When a busbar shear cuts, the piece beyond the blade needs something soft under it that sinks with the cut and lifts it again. Distances are from the lower blade's cutting face, heights from table level.

- Bar: copper or aluminium up to 160 x 12 mm, pushed in level over the lower blade. Its end must not catch.
- Upper blade: 20 mm thick and 166 mm long, passing 0.15 mm from the lower one. Its sloping edge stops 2 mm below the table at one end and 11 mm at the other, so the bar's underside goes down to 23 mm.
- Pocket in the steel block: from 0 to 51 mm, 170 mm wide, 45 mm deep, with 9 mm corner radii. Its front wall, from 51 to 56 mm, reaches up to 27 mm below the table.
- Nothing may stand above the table or out of the block's front.
- Oil, sharp burrs and chips.
- 200 a year.

The offcut sinks up to 23 mm into a pocket only 45 mm deep. Polyurethane stands burrs and oil, but it changes shape rather than volume, so a solid block in a closed pocket would hardly give.

I mould one block of 70 Shore A with five cells cored from below, each 31 x 25 mm and 31 mm high. The material can move into them. The walls between them are 7 mm thick at the foot, and 14 mm is left above them under the level top. The cells taper by 1 degree, so the core draws out.

- **Blade side:** the block starts 3 mm from the lower blade, which leaves the upper edge a gap to run down in. There its top lies 8 mm low and rises over 35 mm, so an incoming bar is led up.
- **Holding:** the foot stands in the pocket, and the front wall keeps it from sliding out. Above that wall the block reaches forward to 56 mm, flush with the steel, and supports the bar up to there.

The part in build123d (millimetres):

```python
"""Cushion. One block of polyurethane, 70 Shore A. A 160 x 12 offcut squeezes it by 35 % on average, and by 44 % at the blade's low end, with about 15 kN."""

from build123d import *

BLOCK_FRONT = 56
NOTCH_W, NOTCH_DEPTH, CUSHION_H, CUSHION_W, POCKET_R = 170, 27, 45, 51, 9
CUSHION_X, CUSHION_L, CUSHION_R = (3, BLOCK_FRONT), NOTCH_W - 2, 1.5  # flush with the block's face and top; the upper blade's edge runs down behind it
CUSHION_FOOT, CUSHION_RAMP = (CUSHION_X[0], CUSHION_W - 0.5), (30, 8, 40)  # its foot stands in the pocket; length, drop and blend of the slope under the blade, which leads the bar up
CUSHION_CELLS, CELL_PITCH, CELL_SIZE, CELL_R, CELL_DRAFT, CUSHION_SKIN = 5, 32, (31, 25), 6, 1, 14  # cored from below, so that it has room to give
CUT = Mode.SUBTRACT
ACROSS = {"X": Plane.YZ, "Y": Plane.XZ, "Z": Plane.XY}


def both(size):
    return -size / 2, size / 2


def outline(corners):
    """A sketch through corners (u, v), or (u, v, radius) where they are rounded."""
    with BuildSketch() as sketch:
        with BuildLine():
            Polyline(*[corner[:2] for corner in corners], close=True)
        make_face()
        for u, v, radius in (corner for corner in corners if len(corner) == 3):
            fillet(sketch.vertices().sort_by_distance((u, v, 0))[0], radius)
    return sketch.sketch


def prism(corners, axis, start, end, mode=Mode.ADD):
    """An outline drawn across an axis (X: y, z; Y: x, z; Z: x, y), extruded along it."""
    way = Vector(*[float(axis == name) for name in "XYZ"])
    extrude(Pos(way * start) * (ACROSS[axis] * outline(corners)), amount=end - start, dir=way, mode=mode)


def oblong(u, v):
    return [(u[0], v[0]), (u[1], v[0]), (u[1], v[1]), (u[0], v[1])]


def rounded(u, v, radius):
    return [(*corner, radius) for corner in oblong(u, v)]


(back, front), (ramp, drop, blend) = CUSHION_X, CUSHION_RAMP
with BuildPart() as cushion:
    prism(rounded(CUSHION_X, both(CUSHION_L), CUSHION_R), "Z", -NOTCH_DEPTH, 0)
    prism(rounded(CUSHION_FOOT, both(CUSHION_L), POCKET_R), "Z", -CUSHION_H, -NOTCH_DEPTH)
    prism([(back, -drop), (back + ramp, 0, blend), (front, 0), (front, drop), (back, drop)], "Y", *both(CUSHION_L), CUT)
    with BuildSketch(Plane.XY.offset(-CUSHION_H)):
        with Locations((sum(CUSHION_FOOT) / 2, 0)), GridLocations(1, CELL_PITCH, 1, CUSHION_CELLS):
            RectangleRounded(*CELL_SIZE, CELL_R)
    extrude(amount=CUSHION_H - CUSHION_SKIN, taper=CELL_DRAFT, mode=CUT)

result = cushion.part
```
